The operating shaft of a side-handled switch turns in 12.2 mm holes in two 3 mm steel plates, whose outer faces are 229 mm apart. All positions run rightward from the left plate's outer face. E-clips for a 9 mm groove, 1.1 mm thick, bear at 0 (outside the plate), at 5.4 mm (behind a disc spring of 480 N) and at 278.6 mm. Crank pairs with 12.1 mm bores are welded on about 74.5 and 154.5 mm. A stop lug is held by a 5 mm cross pin at 235.3 mm. The handle's steel socket spans 267 to 278.5 mm, with three walls 4.8 mm from the axis and a rounded fourth side. Turning from the handle's centre line toward ON, that rounded side lies at 30° and the pin at 102°. The handle may apply 43.5 N m. Room is 20 mm to the left and 300 mm to the right. 5,000 a year.

Torque sets the material. At the handle's flats, counting only the inscribed 9.5 mm circle, 43.5 N m gives 16T/πd³ = 258 MPa of shear. Cold-drawn C45 yields at about 290 MPa in shear; mild steel would twist.

The bar is ground to 12 mm to run in the plates, cut 290 mm long and chamfered 1 mm at both ends. Three grooves, 9 mm in diameter and 1.3 mm wide, take the clips. The outer one lies beyond the handle's socket and carries no torque.

Three flats, 4.75 mm from the axis, are milled from 267 mm to the right end. The fourth side stays round, so the handle fits one way only. The 5 mm cross hole is drilled through at its angle to the flats, which sets the stops relative to the handle.

The crank seats stay plain, so a jig can set the cranks. C45 needs preheating before those welds.

The part in build123d (millimetres):

```python
"""Shaft. Z runs rightward from midway between the plates; the left plate's outer face is at Z = -114.5.
X points to the middle of the rounded side."""

from build123d import *

PITCH = 80
SHAFT_D = 12
BLOCK_W = 60
SHEET_T = 1.5
SIDE_T = 3
SIDE_X = PITCH + BLOCK_W / 2 + SHEET_T + SIDE_T  # outer face of the side plates
SHAFT_LEFT, SHAFT_RIGHT, HUB_X, END_CHAMFER = -121, 169, 151, 1
HANDLE_AT = 18
HUB_T = 13
RECESS_DEEP = 1.5
FLAT_R = 4.75
FLAT_X = HUB_X + RECESS_DEEP
KEY_TURN = 30
CLIP = {5: (11, 0.7), 9: (18.5, 1.1)}  # DIN 6799: outside, thickness
GROOVE_D, GROOVE = 9, 1.3
CLIP_T = CLIP[GROOVE_D][1]
SHAFT_SPRING, SHAFT_SPRING_SET = (12.2, 25, 0.7, 1.6), 0.4  # DIN 2093 C 25, drawn free: bore, outside, thickness, height
SHAFT_WASHER = (12.1, 18, 1.2)  # DIN 988 S: bore, outside, thickness
SPRING_X = SIDE_T - SIDE_X
WASHER_X = SPRING_X + SHAFT_SPRING[3] - SHAFT_SPRING_SET
CLIPS = (-SIDE_X - CLIP_T, WASHER_X + SHAFT_WASHER[2], HUB_X + HUB_T + 0.1)  # their left faces
GROOVES = (CLIPS[0], *[x + CLIP_T - GROOVE for x in CLIPS[1:]])  # their left flanks
ON, OFF = -40, 100
STOP_LUG = (43, 22.225, 9.525)
STOP_GAP = 1.5
STOP_PIN = (3, 5, 22)
STOP_X, STOP_AT = SIDE_X + STOP_GAP + STOP_LUG[2] / 2, (ON + OFF) / 2
CROSS_HOLE = Pos(Z=STOP_X) * Rot(0, 0, HANDLE_AT + KEY_TURN - STOP_AT) * Rot(90, 0, 0)  # in the shaft

with BuildPart() as shaft:
    with BuildSketch(Plane.XY.offset(SHAFT_LEFT)):
        Circle(SHAFT_D / 2)
    extrude(amount=SHAFT_RIGHT - SHAFT_LEFT)
    chamfer(shaft.edges().filter_by(GeomType.CIRCLE), END_CHAMFER)
    with BuildSketch(*[Plane.XY.offset(z) for z in GROOVES]):  # for DIN 6799 clips 9
        Circle(SHAFT_D)
        Circle(GROOVE_D / 2, mode=Mode.SUBTRACT)
    extrude(amount=GROOVE, mode=Mode.SUBTRACT)
    with BuildSketch(Plane.XY.offset(FLAT_X)):  # the handle's flats
        Circle(SHAFT_D)
        with Locations((-FLAT_R, 0)):
            Rectangle(SHAFT_D, 2 * FLAT_R, align=(Align.MIN, Align.CENTER), mode=Mode.SUBTRACT)
    extrude(amount=SHAFT_RIGHT - FLAT_X, mode=Mode.SUBTRACT)
    with Locations(CROSS_HOLE):
        Hole(STOP_PIN[1] / 2)

result = shaft.part
```
